The operator of a blasting robot sets the height and the tilt of a steel water lance by loosening screws. This part grips the lance and hangs in a fork at the boom's tip.

The fork's slot is 20 mm wide, with its floor 18 mm behind the axis of an M10 cross screw. Its cheeks are 40 mm across outside and end 15 mm in front of that axis. The fork is 50 mm round with a 2 mm chamfer at its end, so the cheeks' end faces reach 20.7 mm above and below the axis. The lance is a 14.3 mm tube at right angles to the boom, 37 mm in front of the same axis; some tubes are slightly undersize. Its end fittings leave 286 mm of bare tube, of which at least 200 mm must remain as travel.

The jet pushes the lance along its length, away from the wall, with 390 N. The lance may tilt outward by at least 20°, but its foot must never swing inward past upright, where a guard would hit a tyre. Wet, salty, 60 a year.

Two settings need two separate grips, so the part is a tongue for the tilt and a slit block for the height, milled from one piece of 6061.

The tongue is 19.96 mm thick, and the fork's M10 screw squeezes it. It must hold 390 N × 37 mm = 14 N m. Below the screw a flat heel reaches 18 mm back and lies on the slot's floor when the lance is upright. It blocks inward tilt even with the screw loose.

The block is 52 mm high, which leaves 234 mm of travel, and 36 mm wide. It starts 22 mm in front of the screw, so it meets the fork's cheeks only after about 23° of outward tilt.

The lance's bore is reamed to 14.35 mm. A 4 mm slit runs through it and 15 mm past its axis, so the jaws can bend enough to close on an undersize tube. Two M6 screws pull them together. At a friction of 0.15, 1.3 kN of squeeze holds the jet's push, and one screw gives more than that.

The model, in CadQuery:

```python
"""Lance clamp."""

import cadquery as cq

BOOM_REACH = 885
LEAD = 0.5                          # lead-in chamfer of seats and spigots
CLEAR = {3: 3.4, 4: 4.5, 5: 5.5, 6: 6.6, 8: 9, 10: 11, 12: 13.5}
SLIT = 4
BOOM_END = 790
FORK_SLOT = 20
FORK_ROOT = 40
TILT_AT = 58
LANCE_D = 14.3
LANCE_OFFSET = BOOM_REACH - BOOM_END - TILT_AT
LANCE_CLAMP_H, LANCE_CLAMP_W, LANCE_PINCH = 52, 36, [(LANCE_OFFSET + 15, z) for z in (-14, 14)]
LANCE_CLAMP_BACK, LANCE_CLAMP_FRONT = LANCE_OFFSET - 15, LANCE_OFFSET + 24          # the jaws are slit from end to end, past the bore, so that they close on an undersize lance


def block(x0, x1, y0, y1, z0, z1):
    return cq.Workplane("XY").box(x1 - x0, y1 - y0, z1 - z0, centered=False).translate((x0, y0, z0))


back, front, half = LANCE_CLAMP_BACK, LANCE_CLAMP_FRONT, LANCE_CLAMP_H / 2
heel = FORK_ROOT - TILT_AT                              # lies on the floor of the fork's slot

clamp = (
    cq.Workplane("XZ", origin=(0, LANCE_CLAMP_W / 2, 0))
    .polyline([(heel, -12), (heel, -21), (back, -half), (front, -half), (front, half), (back, half), (-13, 14)])
    .close()
    .extrude(LANCE_CLAMP_W)
)
clamp = clamp.edges("|Y and >X").fillet(4)
clamp = clamp.edges("|Y").edges(cq.selectors.NearestToPointSelector((heel, 0, -21))).fillet(2)
clamp = clamp.edges("|Y").edges(cq.selectors.NearestToPointSelector((-13, 0, 14))).fillet(12)

for y0, y1 in ((-LANCE_CLAMP_W, 0.02 - FORK_SLOT / 2), (FORK_SLOT / 2 - 0.02, LANCE_CLAMP_W)):
    clamp = clamp.cut(block(-20, back, y0, y1, -half, half))

clamp = clamp.cut(cq.Workplane("XZ").circle(10.2 / 2).extrude(LANCE_CLAMP_W, both=True))
clamp = clamp.cut(
    cq.Workplane("XY", origin=(LANCE_OFFSET, 0, -half)).circle((LANCE_D + 0.05) / 2).extrude(LANCE_CLAMP_H)
)
clamp = clamp.edges("%CIRCLE and >Z").chamfer(LEAD)
clamp = clamp.cut(block(back, front, -SLIT / 2, SLIT / 2, -half, half))

pinch = cq.Workplane("XZ").pushPoints(LANCE_PINCH)
clamp = clamp.cut(pinch.circle(CLEAR[6] / 2).extrude(-LANCE_CLAMP_W / 2))
pinch = cq.Workplane("XZ").pushPoints(LANCE_PINCH)
clamp = clamp.cut(pinch.circle(6 / 2).extrude(LANCE_CLAMP_W / 2))

result = clamp
```
